This arm carries one motor of a folding quadcopter. Datum: hinge axis, u towards the motor, v to its left, z = 0 on the washer it turns on.

Hinge: a 5 mm post, 5.5 high, under the body's stub, a plate at z 6.5 that reaches 9 mm round the axis and runs back to the body, 18 mm wide and more. A 6.2 mm spigot comes down from the plate on to the post. The arm folds 130° clockwise from above. Open, it stops on a block with its face at u 1, from v 6.3 outwards, up to z 2.3. Folded, its edge meets a wall 9 to 26 mm out. A sprung hook that stands 1 mm proud, at z 2.5 to 6.3 and 108° from u, must click in at both ends.

Motor: axis at u 47, four M1.6 screws on a 9 mm circle, base a cross of 3.6 mm spokes, bell 18.2 across. Its 6 x 1.8 plug and leads run through the arm and past the hinge. Below hang a 22 mm lamp cup, screwed at v ±7.2, and a foot at u 53.2. A 1.2 mm cover closes the arm from below, flush at z 0: two 1.7 x 5 mm screws at u 7.8 and 29.5 draw it on to four wedges on the side walls, at u 10.5 and 27.

Loads: 15 N up at the foot, 1.3 N thrust. 100,000 a year.

The landing rules: 15 N at 53.2 mm is 0.8 N m at the hinge. The arm is a box 8 mm deep, 17.7 mm wide at the hinge and 14.4 mm at the neck, with 1.2 mm side walls. These run on under the motor pod, so the neck does not end in a bare plate. PC-ABS takes the knocks. The box is moulded open below, which frees it from a straight-opening tool and lets the leads be laid in.

The root is lowered to z 6.3 and passes 0.2 mm under the plate; a hollow ramp then rises to full height. The eye has a 5.2 mm bore. Two notches in the root, 130° apart, receive the hook, and a shoulder at u 1 meets the open stop.

Three sloped keys between the spokes centre the motor before its screws go in. A 3 x 6.6 mm hole passes the plug. The pod's rim stands 0.5 mm clear of the bell.

CAD program (CadQuery, mm):

```python
"""Arm A. The arm that folds clockwise. x is u and y is v; z counts from the ground under the drone, so the brief's z = 0 is 26.5 here."""

import math
import cadquery as cq

WALL = 1.2
RIB = 1.0
DRAFT = 1.0
RIB_DRAFT = 0.6
SKIN_DRAFT = 3.0  # on the sides of the hollow
SHORT = 5
LONG = 7
PILOT_D = 1.35
CLEAR_D = 1.9
BOSS_D = 3.7
TIP_ROOM = 0.6  # under a screw's tip
ARM_LENGTH = 47
FOLD = 130
STUB_R = 9
STUB_FLOOR_Z = 26
POST_D, POST_TOP_Z, SPIGOT_D = 5, 32, 6.2
STOP_POST = (-1.2, 6.3)  # inner corner of the post that stops the open arm
SHIM_T = 0.5
DETENT_ANGLE = 108
DETENT_H = 3.8
NOTCH_R, NOTCH_RAMP, NOTCH_MOUTH = 4.3, 19, 3  # the floor's radius, and the turn that each flank takes up
ARM_HALF, ARM_TAPER = 8.85, 2.6  # half width at the pivot, and the edges' angle
ARM_Z, ARM_DECK_Z, ARM_TOP_Z = STUB_FLOOR_Z + SHIM_T, 32.8, 34.5
ARM_CEILING_Z, ARM_CHAMFER = 33.2, 0.9
ROOT_R, SHOULDER_U, HEEL_U, CAM_Z = 5.7, 1, 5, ARM_DECK_Z - DETENT_H
EYE_D, EYE_PLAY, WEB_ANGLE = 7.4, 0.2, -48  # a web ties the eye to the inner wall
RAMP_ANGLE, RAMP_FOOT, RAMP_WIDTH = 45, 8.4, 2.6  # a hollow blend from the deck under the stub up to the top
SLOT_U, SLOT_PITCH, SLOT_COUNT, SLOT_INSET, SLOT_SIZE = 18.7, 5.5, 3, 2.9, (2.8, 1)
ARM_SCREW_US = (7.8, 29.5)
ARM_SEAT_Z = 27.6
KEY_US, KEY_SIZE, KEY_TAPER = (10.5, 27), (1.4, 1.1), 10  # wedges that tie the cover to the walls
PIP_D = 1.2
PIP_H = 0.3
ARM_PIP_U = 31.5
POD_R, POD_WELL_R, POD_TOP_Z = 11, 9.6, 40
LEAD_HOLE_R, LEAD_HOLE = 6.8, (3, 6.6)  # it passes the motor's plug
POD_RIB_R, POD_RIB_Z, MOTOR_KEY_US, MOTOR_KEY_H = 7.2, 29.5, (3.7, 5.2), 0.6
LENS_Z, LENS_WALL, LENS_FLOOR, LENS_GAP = 23.5, 1.1, 1.6, 0.15
LENS_SCREW_V = 7.2
LENS_SEAT_Z = 26
LENS_NOTCH_Z = 28
LAMP_T = 0.8
LAMP_Z = LENS_SEAT_Z + WALL
FOOT_OFFSET = 6.2
FOOT_SINK = 0.5
FOOT_SEAT_Z = LENS_Z + FOOT_SINK - WALL
MOTOR_SPOKE_W = 3.6
MOTOR_PCD = 9
SHAFT_D = 2
POD = (ARM_LENGTH, 0)


def lean(height, angle=DRAFT):
    return abs(height) * math.tan(math.radians(angle))


def polar(r, angle):
    return r * math.cos(math.radians(angle)), r * math.sin(math.radians(angle))


def turned(point, angle):
    (x, y), (c, s) = point, polar(1, angle)
    return x * c - y * s, x * s + y * c


def oblong(x0, x1, y0, y1):
    return [(x0, y0), (x1, y0), (x1, y1), (x0, y1)]


def prism(plan, z_root, z_tip, draft=0.0):
    """A plan extruded from z_root to z_tip, narrowing by the draft."""
    count, inset = len(plan), lean(z_tip - z_root, draft)
    area = sum(plan[i - 1][0] * plan[i][1] - plan[i][0] * plan[i - 1][1] for i in range(count))
    side = math.copysign(1, area)
    normals = []  # inward, of the edge that ends at each corner
    for i in range(count):
        dx, dy = plan[i][0] - plan[i - 1][0], plan[i][1] - plan[i - 1][1]
        length = math.hypot(dx, dy)
        normals.append((-side * dy / length, side * dx / length))
    root, tip = [], []
    for i, (x, y) in enumerate(plan):
        (ax, ay), (bx, by) = normals[i], normals[(i + 1) % count]
        mitre = inset / (1 + ax * bx + ay * by)
        root.append((x, y, z_root))
        tip.append((x + (ax + bx) * mitre, y + (ay + by) * mitre, z_tip))
    outlines = [root, tip] + [[root[i - 1], root[i], tip[i], tip[i - 1]] for i in range(count)]
    faces = [cq.Face.makeFromWires(cq.Wire.makePolygon(outline, close=True)) for outline in outlines]
    return cq.Solid.makeSolid(cq.Shell.makeShell(faces))


def pin(d, z_root, z_tip, draft=0.0, at=(0, 0)):
    """A boss or a core pin: d at its tip, thicker toward its root."""
    height, foot, way = abs(z_tip - z_root), cq.Vector(*at, z_root), cq.Vector(0, 0, math.copysign(1, z_tip - z_root))
    if draft:
        return cq.Solid.makeCone(d / 2 + lean(height, draft), d / 2, height, foot, way)
    return cq.Solid.makeCylinder(d / 2, height, foot, way)


def pilot(z_mouth, z_tip, at):
    """The cored hole of a thread-forming screw: its size holds at half depth."""
    return pin(PILOT_D - lean(z_tip - z_mouth, RIB_DRAFT), z_mouth, z_tip, RIB_DRAFT, at)


def rib(start, end, z_root, z_tip, thickness=RIB):
    """A drafted rib of that thickness at its tip."""
    (ax, ay), (bx, by) = start, end
    scale = (thickness / 2 + lean(z_tip - z_root, RIB_DRAFT)) / math.hypot(bx - ax, by - ay)
    x, y = -(by - ay) * scale, (bx - ax) * scale
    return prism([(ax - x, ay - y), (bx - x, by - y), (bx + x, by + y), (ax + x, ay + y)], z_root, z_tip, RIB_DRAFT)


def arm_half(u):
    return ARM_HALF - lean(u, ARM_TAPER)


def arm_blank():
    """The arm's outside: a root with a stop shoulder and two detent notches, and a tapering beam."""
    end, height = ARM_LENGTH - 4, ARM_TOP_Z - ARM_Z
    rim = lambda angle: polar(ROOT_R, angle)
    heel, last = (HEEL_U, -arm_half(HEEL_U)), rim(DETENT_ANGLE + FOLD + NOTCH_MOUTH)
    # the heel's edge runs on into the second notch, which trims it
    beyond = tuple(b + 0.15 * (b - a) for a, b in zip(heel, last))
    beam = prism([heel, (end, -arm_half(end)), (end, arm_half(end)), (SHOULDER_U, arm_half(SHOULDER_U)), (SHOULDER_U, 3), beyond],
                 ARM_Z, ARM_TOP_Z, DRAFT)
    root = cq.Solid.makeCone(ROOT_R, ROOT_R - lean(height), height, cq.Vector(0, 0, ARM_Z), cq.Vector(0, 0, 1), 179)
    blank = (
        cq.Workplane(obj=beam)
        .faces(">Z").edges().filter(lambda e: e.Length() > 30).chamfer(ARM_CHAMFER)
        .union(root.rotate(cq.Vector(0, 0, 0), cq.Vector(0, 0, 1), 60))
    )
    for notch in (DETENT_ANGLE, DETENT_ANGLE + FOLD):
        ramp, floor, mouth = notch - NOTCH_RAMP, polar(NOTCH_R, notch), rim(notch + NOTCH_MOUTH)
        flank = cq.Edge.makeThreePointArc(
            cq.Vector(*rim(ramp)), cq.Vector(*polar((ROOT_R + NOTCH_R) / 2, (ramp + notch) / 2)), cq.Vector(*floor))
        centre = flank.arcCenter()
        inside = tuple(2 * f - m for f, m in zip(floor, mouth))
        outside = tuple(2 * m - f for f, m in zip(floor, mouth))
        gap = prism([inside, polar(3, ramp - 2), polar(8, ramp - 2), outside], ARM_Z, ARM_TOP_Z, -DRAFT)
        cam = pin(2 * (flank.radius() - lean(height)), ARM_Z, ARM_TOP_Z, DRAFT, (centre.x, centre.y))
        blank = blank.cut(cq.Workplane(obj=gap).cut(cam))
    return blank


def behind_ramp(profile):
    """A profile of (distance from the pivot, height), drawn out along the ramp on the arm's top."""
    return cq.Workplane("XZ").polyline(profile).close().extrude(30, both=True).rotate((0, 0, 0), (0, 0, 1), RAMP_ANGLE)


def ramp():
    """What is cut from the arm's top so that it passes under the stub."""
    top, rise = RAMP_FOOT + RAMP_WIDTH, ARM_TOP_Z - ARM_DECK_Z
    return (
        cq.Workplane("XZ")
        .moveTo(-30, ARM_DECK_Z)
        .lineTo(RAMP_FOOT, ARM_DECK_Z)
        .tangentArcPoint((top, ARM_TOP_Z), relative=False)
        .lineTo(top, ARM_TOP_Z + rise)
        .lineTo(-30, ARM_TOP_Z + rise)
        .close()
        .extrude(30, both=True)
        .rotate((0, 0, 0), (0, 0, 1), RAMP_ANGLE)
    )


def key_plans(grow=0.0):
    half, depth = KEY_SIZE[0] / 2 + grow, KEY_SIZE[1] + grow
    return [oblong(u - half, u + half, side * (arm_half(u) - WALL / 2), side * (arm_half(u) - WALL - depth)) for u in KEY_US for side in (1, -1)]


def arm_room():
    """The hollow under the arm, the leads' way round the outside of its eye, and the room for the lamp lens."""
    inner, end, out = lambda u: arm_half(u) - WALL, ARM_LENGTH - 4, STUB_R + 3
    web = lambda along, side: turned((along, side * WALL / 2), WEB_ANGLE)
    corner, knee = SHOULDER_U + WALL, web(inner(HEEL_U + 2.5) / math.sin(math.radians(-WEB_ANGLE)) + WALL / 2, 1)
    plan = [(-out, -out), web(1.5 * out, -1), web(0, -1), web(0, 1), knee, (end, -inner(end)), (end, inner(end)), (corner, inner(corner)),
            (corner, STOP_POST[1]), (SHOULDER_U - 0.3, STOP_POST[1]), (SHOULDER_U - 0.3, out), (-out, out)]
    over_root = [(-2 * out, -2 * out), web(2.5 * out, 0), web(HEEL_U / math.cos(math.radians(WEB_ANGLE)), 0), (HEEL_U, 2 * out), (-2 * out, 2 * out)]
    step = RAMP_FOOT + WALL
    room = (
        cq.Workplane(obj=prism(plan, ARM_Z - 0.3, ARM_CEILING_Z, SKIN_DRAFT))
        .cut(behind_ramp([(-30, ARM_DECK_Z - WALL), (step, ARM_DECK_Z - WALL), (step + RAMP_WIDTH, ARM_CEILING_Z + 0.1), (-30, ARM_CEILING_Z + 0.1)]))
        .cut(prism(over_root, CAM_Z, ARM_TOP_Z))
        .cut(rib((0, 0), (ARM_SCREW_US[0], 0), ARM_DECK_Z, ARM_SEAT_Z + WALL + 0.2, WALL))
    )
    grow = lean(ARM_CEILING_Z - ARM_Z - WALL, RIB_DRAFT)
    for key in key_plans():
        room = room.cut(prism(key, ARM_Z + WALL, ARM_Z, KEY_TAPER))
    for key in key_plans(grow):
        room = room.cut(prism(key, ARM_CEILING_Z, ARM_Z + WALL, RIB_DRAFT))
    return (
        room
        .union(pin(2 * (POD_R + LENS_GAP), ARM_Z - 0.3, ARM_CEILING_Z, SKIN_DRAFT, POD))
        .union(pin(2 * (POD_R + LENS_GAP), ARM_Z - 0.3, LENS_NOTCH_Z + LENS_GAP, 55, POD))
    )


def pod_ribs():
    """Both side walls run on under the pod to the lens's bosses, and from there round to the foot's: a landing at 1 m/s, 15 N a foot, puts 18 MPa on the neck."""
    start, middle = ARM_LENGTH - POD_R - 1, lambda u: arm_half(u) - WALL / 2 - 0.2
    walls = [rib((start, side * middle(start)), (ARM_LENGTH, side * middle(ARM_LENGTH)), ARM_CEILING_Z, LENS_NOTCH_Z + LENS_GAP, WALL) for side in (1, -1)]
    front = cq.Workplane("XY", origin=(ARM_LENGTH, 0, POD_RIB_Z - 5)).box(2 * POD_R, 4 * POD_R, 20, centered=(False, True, False))
    bow = (
        cq.Workplane(obj=pin(2 * POD_RIB_R + RIB, ARM_CEILING_Z, POD_RIB_Z, RIB_DRAFT, POD))
        .cut(pin(2 * POD_RIB_R - RIB - 0.1, POD_RIB_Z, ARM_CEILING_Z, RIB_DRAFT, POD))
        .intersect(front)
    )
    return [*walls, bow]


def motor_keys():
    """Three sloped keys between the spokes of the motor's base centre and clock it."""
    apex = (MOTOR_SPOKE_W / 2 + 0.1) * math.sqrt(2)
    half = [(u, u - apex) for u in MOTOR_KEY_US]
    key = cq.Workplane(obj=prism([(u, -v) for u, v in half] + half[::-1], ARM_TOP_Z, ARM_TOP_Z + MOTOR_KEY_H, 20))
    return [key.rotate((0, 0, 0), (0, 0, 1), angle).translate((ARM_LENGTH, 0, 0)) for angle in (-90, 0, 90)]


def eye_bore():
    return pin(POST_D + EYE_PLAY - 2 * lean(POST_TOP_Z - ARM_Z, RIB_DRAFT), ARM_Z - 1, POST_TOP_Z - 0.2, RIB_DRAFT)


def window(size, radius, place, angle=0):
    """A rounded opening through the arm's top."""
    bottom = ARM_CEILING_Z - 2 * WALL
    return (
        cq.Workplane("XY")
        .box(*size, ARM_TOP_Z - bottom, centered=(True, True, False))
        .edges("|Z").fillet(radius)
        .rotate((0, 0, 0), (0, 0, 1), angle)
        .translate((*place, bottom))
    )


arm = (
    arm_blank()
    .cut(ramp())
    .union(pin(2 * (POD_R - lean(POD_TOP_Z - ARM_CEILING_Z, 2)), ARM_CEILING_Z, POD_TOP_Z, 2, POD))
    .cut(pin(2 * POD_WELL_R, POD_TOP_Z, ARM_TOP_Z, DRAFT, POD))
    .edges(">Z").edges(cq.selectors.RadiusNthSelector(-1)).chamfer(0.4)
    .cut(arm_room())
)
for part in pod_ribs() + motor_keys():
    arm = arm.union(part)

# the pivot eye
eye_r = (POST_D + EYE_PLAY) / 2
arm = (
    arm.union(pin(EYE_D, CAM_Z, ARM_Z, RIB_DRAFT))
    .cut(eye_bore())
    .cut(pin(SPIGOT_D + 0.4, ARM_TOP_Z, POST_TOP_Z - 0.2))
    .cut(cq.Solid.makeCone(eye_r + 0.3, eye_r - 0.3, 0.6, cq.Vector(0, 0, ARM_Z), cq.Vector(0, 0, 1)))
)

# the spigot that centres the lens
spigot_r = POD_R - LENS_WALL - LENS_GAP
spigot = (
    cq.Workplane("XY", origin=(ARM_LENGTH, 0, ARM_CEILING_Z))
    .circle(spigot_r)
    .circle(spigot_r - RIB)
    .extrude(-1)
    .cut(prism(oblong(ARM_LENGTH - POD_R, ARM_LENGTH + FOOT_OFFSET / 2, -POD_R, POD_R), ARM_CEILING_Z - 2, ARM_CEILING_Z + 1))
    .cut(prism(oblong(ARM_LENGTH, ARM_LENGTH + POD_R, -3.4, 3.4), ARM_CEILING_Z - 2, ARM_CEILING_Z + 1))
)
arm = arm.union(spigot)

bosses = [((u, 0), ARM_SEAT_Z + WALL, ARM_SEAT_Z + SHORT) for u in ARM_SCREW_US]
bosses += [((ARM_LENGTH, side * LENS_SCREW_V), LAMP_Z + LAMP_T, LENS_SEAT_Z + LONG) for side in (1, -1)]
bosses += [((ARM_LENGTH + FOOT_OFFSET, 0), LENS_Z + LENS_FLOOR, FOOT_SEAT_Z + LONG)]
for place, foot, tip in bosses:
    root_z = ARM_CEILING_Z if place[0] > RAMP_FOOT * 2 else ARM_DECK_Z - WALL
    arm = arm.union(pin(BOSS_D, root_z, foot, RIB_DRAFT, place)).cut(pilot(foot, tip + TIP_ROOM, place))

for k in range(SLOT_COUNT):
    u = SLOT_U + k * SLOT_PITCH
    for side in (1, -1):
        arm = arm.cut(window(SLOT_SIZE, 0.25, (u, side * (arm_half(u) - SLOT_INSET)), -side * ARM_TAPER))

# the motor's screws, shaft end and leads
motor_holes = (
    cq.Workplane("XY", origin=(ARM_LENGTH, 0, ARM_TOP_Z))
    .circle(SHAFT_D)
    .polarArray(MOTOR_PCD / 2, 45, 360, 4)
    .circle(CLEAR_D / 2)
    .extrude(ARM_CEILING_Z - 2 * WALL - ARM_TOP_Z)
)
arm = arm.cut(motor_holes).cut(window(LEAD_HOLE, 1, (ARM_LENGTH - LEAD_HOLE_R, 0)))

result = arm.union(pin(PIP_D, ARM_TOP_Z, ARM_TOP_Z + PIP_H, 5, (ARM_PIP_U, 0)))
```
